This is the upper half of a plush cat's hard torso, 20,000 a year; heights are from the table, x runs tailward and y sideways from the torso's middle. It closes on a lower half at height 48, 108 mm wide with a 1.8 mm lip, where 2.6 mm screws come up at (−90, ±57.5), (0, ±58.5) and (85, ±58.5); it carries a neck with a 27.4 mm foot at (−120, −12), height 95, with four screws about 9 mm from its axis, and an upward-facing 36 mm speaker at x −52, height 106, whose clamp is held by two screws at y ±26, height 98.6; a touch electrode's 1 mm lead leaves through the back at x −5. At x 132 a 10 mm upright post, floating on rubber mounts, rises from a lever whose top is at height 102 to a swinging tail, there 14.6 mm wide and reaching down to height 127, and must be caught when forced; a hand leans on the back with 200 N, the head's push puts 6.2 N m on the neck, and the padding needs everything below height 160.

The part needs a stiff arch and several seats that all face up or down, so one ABS moulding drawn vertically from the seam can hold them. The wall is 2 mm.

The six screw bosses stand in ribbed lugs outside the seam, which keeps the inside clear. A rebate takes the lower half's lip with 0.2 mm of play.

The neck stands on a raised deck with a centring rim, a clocking pin and a slot for leads. 6.2 N m tipping about the foot's edge loads each of the two far screws with about 136 N, so each boss runs 8 mm down from the deck.

The speaker sits in a round well behind 19 holes of 2.5 mm. The well is 33.5 mm wide at height 106 and narrows upward by its draft, which gives the speaker's rim a ledge of 1.25 mm, and 1.1 mm on one side when it lies off centre. If it were 33.5 mm at height 160 instead, the draft would open it to 35.4 mm at the seat and leave a ledge of only 0.3 mm, and half that off centre. The well's wall is therefore 3 mm thick at the seat and up to 3.7 mm at the roof; any sink marks that this leaves on the back lie under the padding. Round the tail post hangs a sleeve with an 11.5 mm bore. It leaves about 0.75 mm all round at its lower end, so the post floats in normal use and is caught when forced. The sleeve ends 0.8 mm above the lever and so keeps it down as well.

CAD program (CadQuery, mm):

```python
"""Back shell."""

import math
import cadquery as cq

HEAD_AT, HEAD_TURN = (-120, -12), -20
PIVOT_X = 132
HEAD = cq.Location((*HEAD_AT, 0), (0, 0, 1), HEAD_TURN)  # the face looks along its -y
WALL, DRAFT, PIN_DRAFT = 2.0, 1.0, 0.6
PILOT = 2.1
BOSS = 5.8
LUG, LUG_WIDTH, LUG_BOSS, GUSSET = 2.8, 8, 9, 1.8  # screw lugs outside the shells' seams, and the ribs that brace them
SEAM = 48
SHELL_ROWS = [(x, -w, w, -5, top, (2.4, 4), SEAM) for x, w, top in [(-156, 48, 84), (-100, 52, 92), (-60, 54, 119), (0, 54, 140), (60, 54, 152), (90, 54, 154), (158, 53, 151)]]
SHELL_ENDS = (38, 55)
TAIL_SLOT, TAIL_SLOT_FLOOR, ABOVE = 9, 125, 160  # half width and floor of the slot that the tail swings in; a height clear of the shell
LIP = 1.8
LIP_PLAY = 0.2
SHELL_SCREWS = [(x, way * y) for x, y in [(-90, 57.5), (0, 58.5), (85, 58.5)] for way in (1, -1)]
SPEAKER_X = -52
SPEAKER_D = 36
SPEAKER_Z = 106
SPEAKER_DEPTH = 6
CLAMP_Y = 26
CUSHION_GAP = 1.4
BACK_LEAD_X = -5
DECK_Z = 95
NECK_D = 28
NECK_FLOOR = 2.8
NECK_SLOT = (5.6, 15)
NECK_PIN_X, NECK_PIN_D = 8, 2.4  # it clocks the neck on the deck
NECK_SCREWS = [(x, y) for x in (6.5, -6.5) for y in (6.2, -6.2)]
GEARBOX_Z = 54
ARM_Z = (44.4, 48)
SLEEVE_D, SLEEVE_GAP = 11.5, 0.8  # the post floats in the back shell's sleeve with the gearbox's rubber mounts


def rounded(s, depth):
    """Rows that close the end s over depth, as a dome."""
    x, y0, y1, z0, z1, n, mid = s
    y = (y0 + y1) / 2
    return [(x + depth * (1 - math.sqrt(1 - f * f)), y + (y0 - y) * f, y + (y1 - y) * f, mid + (z0 - mid) * f, mid + (z1 - mid) * f, n, mid)
            for f in (0.12, 0.2, 0.3, 0.4, 0.5, 0.6, 0.7, 0.8, 0.87, 0.93, 0.97, 0.99, 1)]


def laid(rows, start, end, step, wall=0.0):
    """Rows at even steps on smooth curves through the given ones, a wall further in; domes of depth start and end close the ends."""
    def slope(k, i):
        a, b = rows[max(k - 1, 0)], rows[min(k + 1, len(rows) - 1)]
        return (b[i] - a[i]) / (b[0] - a[0])

    inner = [(r[0], *(r[i] + wall * math.hypot(1, slope(k, i)) * (1 if i % 2 else -1) for i in range(1, 5)), *r[5:]) for k, r in enumerate(rows)]
    first = rounded((inner[0][0] + wall, *inner[0][1:]), start - wall)
    last = rounded((inner[-1][0] - wall, *inner[-1][1:]), wall - end)[::-1]
    flat = [(*r[:5], *r[5], r[6]) for r in first + inner[1:-1] + last]
    steps = [math.hypot(b[0] - a[0], max(abs(v - u) for u, v in zip(a[1:5], b[1:5]))) for a, b in zip(flat, flat[1:])]
    rates = [[(v - u) / h for u, v in zip(a, b)] for a, b, h in zip(flat, flat[1:], steps)]
    slopes = [rates[0], *([2 * p * q / (p + q) if p * q > 0 else 0 for p, q in zip(a, b)] for a, b in zip(rates, rates[1:])), rates[-1]]
    out, count = [], round(sum(steps) / step)
    for i in range(count + 1):
        s, k = i * sum(steps) / count, 0
        while k < len(steps) - 1 and s > steps[k]:
            s, k = s - steps[k], k + 1
        t, h = s / steps[k], steps[k]
        out.append([(1 + 2 * t) * (1 - t) ** 2 * a + t * (1 - t) ** 2 * h * p + t * t * (3 - 2 * t) * b + t * t * (t - 1) * h * q
                    for a, b, p, q in zip(flat[k], flat[k + 1], slopes[k], slopes[k + 1])])
    return out


def tan(degrees):
    return math.tan(math.radians(degrees))


def polar(radius, degrees):
    return radius * math.cos(math.radians(degrees)), radius * math.sin(math.radians(degrees))


def on_head(*points):
    return [(HEAD * cq.Location((x, y, 0))).toTuple()[0] for x, y in points]


def peg(d, root, tip, points, draft=DRAFT):
    """Round bosses or cored holes from height root to tip, d across at the tip."""
    length = abs(tip - root)
    cone = cq.Solid.makeCone(d / 2 + length * tan(draft), d / 2, length, cq.Vector(0, 0, root), cq.Vector(0, 0, 1 if tip > root else -1))
    return cq.Workplane("XY").pushPoints(points).eachpoint(lambda loc: cone.moved(loc))


def bore(d, z0, z1, points):
    return cq.Workplane("XY", origin=(0, 0, z0)).pushPoints(points).circle(d / 2).extrude(z1 - z0)


def pilot(mouth, floor, points):
    """Cored holes for tapping screws."""
    return peg(PILOT - 2 * abs(floor - mouth) * tan(PIN_DRAFT), mouth, floor, points, PIN_DRAFT)


def oblong(x0, x1, width, radius, root, tip, draft=DRAFT):
    """A rounded block from height root to tip; it narrows by the draft."""
    plane = cq.Plane(((x0 + x1) / 2, 0, root), (1, 0, 0), (0, 0, 1 if tip > root else -1))
    outline = cq.Sketch().rect(x1 - x0, width).vertices().fillet(radius)
    return cq.Workplane(plane).placeSketch(outline).extrude(abs(tip - root), taper=draft)


def section(x, y0, y1, top, power, mid, slope):
    """The shell's outline across x, above mid; it leans in by slope, the draft."""
    y, half, high = (y0 + y1) / 2, (y1 - y0) / 2, top - mid
    lean = min(slope * abs(high), 0.6 * half)
    turns = [k * math.pi / 400 for k in range(401)]
    rise = [abs(math.sin(t)) ** (2 / power) if 0 < k < 400 else 0 for k, t in enumerate(turns)]
    fine = [cq.Vector(x, y + (half - lean * r) * math.copysign(abs(math.cos(t)) ** (2 / power), math.cos(t)), mid + high * r) for t, r in zip(turns, rise)]
    run = [0.0]
    for a, b in zip(fine, fine[1:]):
        run.append(run[-1] + (b - a).Length)
    points = [fine[0]]
    for k in range(1, 12):
        s = run[-1] * k / 12
        i = sum(r <= s for r in run) - 1
        points.append(fine[i] + (fine[i + 1] - fine[i]) * ((s - run[i]) / (run[i + 1] - run[i])))
    points.append(fine[-1])
    ways = [cq.Vector(0, -lean, way * high).normalized() * (run[-1] / 12) for way in (1, -1)]
    arch = cq.Edge.makeSpline(points, tangents=ways, parameters=[float(k) for k in range(13)], scale=False)
    return cq.Wire.assembleEdges([arch, cq.Edge.makeLine(cq.Vector(x, y0, mid), cq.Vector(x, y1, mid))])


def shell_body(wall=0.0, past=0.0, draft=1.5):
    """A smooth solid through the shell's rows, above the seam. With wall, the room inside it; it runs past the seam by past."""
    rows = laid(SHELL_ROWS, *SHELL_ENDS, 10, wall)
    near = [(rows[max(k - 1, 0)], rows[min(k + 1, len(rows) - 1)]) for k in range(len(rows))]
    steep = [min(math.hypot(1, max(abs(b[1] - a[1]), abs(b[2] - a[2])) / (b[0] - a[0])), 4) for a, b in near]
    wires = [section(x, y0, y1, z1, above, mid - past, tan(draft) * s) for (x, y0, y1, _, z1, above, _, mid), s in zip(rows, steep)]
    return cq.Workplane(obj=cq.Solid.makeLoft(wires))


def shell_rim(inset, z0, z1):
    rows = laid(SHELL_ROWS, *SHELL_ENDS, 10, inset)
    right, left = [[(r[0], r[k]) for r in rows] for k in (1, 2)]
    return (
        cq.Workplane("XY", origin=(0, 0, z0))
        .spline(right)
        .lineTo(*left[-1])
        .spline(left[-2::-1], includeCurrent=True)
        .lineTo(*right[0])
        .wire()
        .extrude(z1 - z0)
    )


def seam_lug():
    """A screw lug that points to +x, with a rib along each edge."""
    levels = []
    for z, reach in ((1, 0.8), (LUG + 2, 0.6), (LUG_BOSS + 3, -8)):
        lean = z * tan(PIN_DRAFT)
        y0, y1 = LUG_WIDTH / 2 - 0.2 - GUSSET + lean, LUG_WIDTH / 2 - 0.2 - lean
        corners = [(-9, y0), (reach, y0), (reach, y1), (-9, y1)]
        levels.append(cq.Wire.makePolygon([cq.Vector(x, y, z) for x, y in corners], close=True))
    rib = cq.Workplane(obj=cq.Solid.makeLoft(levels, True))
    return oblong(-12, LUG_WIDTH / 2, LUG_WIDTH, 3, 0, LUG, 2).union(rib).union(rib.mirror("XZ"))


def tail_slot(wall):
    half = TAIL_SLOT + wall + (ABOVE - TAIL_SLOT_FLOOR) * tan(DRAFT)
    return oblong(PIVOT_X - half, PIVOT_X + 40, 2 * half, half - 2, ABOVE, TAIL_SLOT_FLOOR - wall)


head, neck_screws = on_head((0, 0)), on_head(*NECK_SCREWS)
speaker, pivot = [(SPEAKER_X, 0)], [(PIVOT_X, 0)]

form = shell_body()
lug = seam_lug().val()
for x, y in SHELL_SCREWS:
    form = form.union(cq.Workplane(obj=lug.moved(cq.Location((x, y, SEAM), (0, 0, 1), math.copysign(90, y)))))
form = (
    form.union(peg(BOSS, SEAM + 1, SEAM + LUG_BOSS, SHELL_SCREWS))
    .cut(pilot(SEAM - 0.1, SEAM + LUG_BOSS - 1.5, SHELL_SCREWS))
)

# deck for the neck, with a rim that centres it, a pin that clocks it and a slot for the head's leads
neck_slot = (
    oblong(-NECK_SLOT[0] / 2, NECK_SLOT[0] / 2, NECK_SLOT[1], 1.5, DECK_Z + 1, DECK_Z - NECK_FLOOR - 0.5, 2)
    .rotate((0, 0, 0), (0, 0, 1), HEAD_TURN)
    .translate((*HEAD_AT, 0))
)
form = (
    form.union(peg(NECK_D + 5, 68, DECK_Z + 1.5, head, 3))
    .cut(peg(NECK_D - 0.3, DECK_Z + 2, DECK_Z, head, 5))
    .union(peg(NECK_PIN_D - 0.3, DECK_Z, DECK_Z + NECK_FLOOR - 0.3, on_head((NECK_PIN_X, 0)), 3.5))
    .cut(neck_slot)
    .cut(pilot(DECK_Z + 0.1, DECK_Z - 8.5, neck_screws))
)

grille = [(0, 0), *(polar(r, 60 * k + turn) for r, turn in ((6, 0), (12, 0), (10.4, 30)) for k in range(6))]
form = (
    form.cut(bore(2.5, SPEAKER_Z + 1, ABOVE, [(SPEAKER_X + x, y) for x, y in grille]))
    .cut(bore(3, SPEAKER_Z, ABOVE, [(BACK_LEAD_X, 0)]))
    .cut(tail_slot(0))
    .cut(peg(SLEEVE_D, TAIL_SLOT_FLOOR + 1, GEARBOX_Z + ARM_Z[1], pivot, PIN_DRAFT))
)

inside = shell_body(WALL, 1)
end_plane = cq.Plane((SHELL_ROWS[-1][0] - WALL - 0.6, 0, SEAM), (0, 1, 0), (1, 0, tan(DRAFT)))
room = (
    inside.cut(cq.Workplane(end_plane).rect(300, 300).extrude(50))
    .union(shell_rim(WALL / 2 - LIP_PLAY / 2, SEAM - 0.5, SEAM + LIP + 0.2))
    .union(peg(NECK_D + 5 - 2 * WALL, 66, DECK_Z - NECK_FLOOR, head, 3))
    .cut(peg(BOSS, DECK_Z, DECK_Z - 8, neck_screws))
    .cut(peg(SPEAKER_D + 3.4, ABOVE, SPEAKER_Z - 2.5, speaker))
    .cut(tail_slot(WALL))
)

# the air in front of the speaker, and its seat
well = (
    peg(SPEAKER_D - 2.5 - 2 * (ABOVE - SPEAKER_Z) * tan(DRAFT), SPEAKER_Z - 1, ABOVE, speaker)  # its width is set at the seat, for the rim's ledge
    .union(peg(SPEAKER_D + 0.3, SPEAKER_Z - 3, SPEAKER_Z, speaker))
    .intersect(inside)
)

clamp_z = SPEAKER_Z - SPEAKER_DEPTH - CUSHION_GAP
clamps = [(SPEAKER_X, way * CLAMP_Y) for way in (1, -1)]
room = (
    room.union(well)
    .cut(peg(BOSS, ABOVE, clamp_z, clamps))
    .union(pilot(clamp_z - 0.1, clamp_z + 13.5, clamps))
    # a sleeve that stops the tail's post when it is forced, and keeps the lever down
    .cut(peg(SLEEVE_D + 3.4, TAIL_SLOT_FLOOR, GEARBOX_Z + ARM_Z[1] + SLEEVE_GAP, pivot))
)

result = form.cut(room)
```
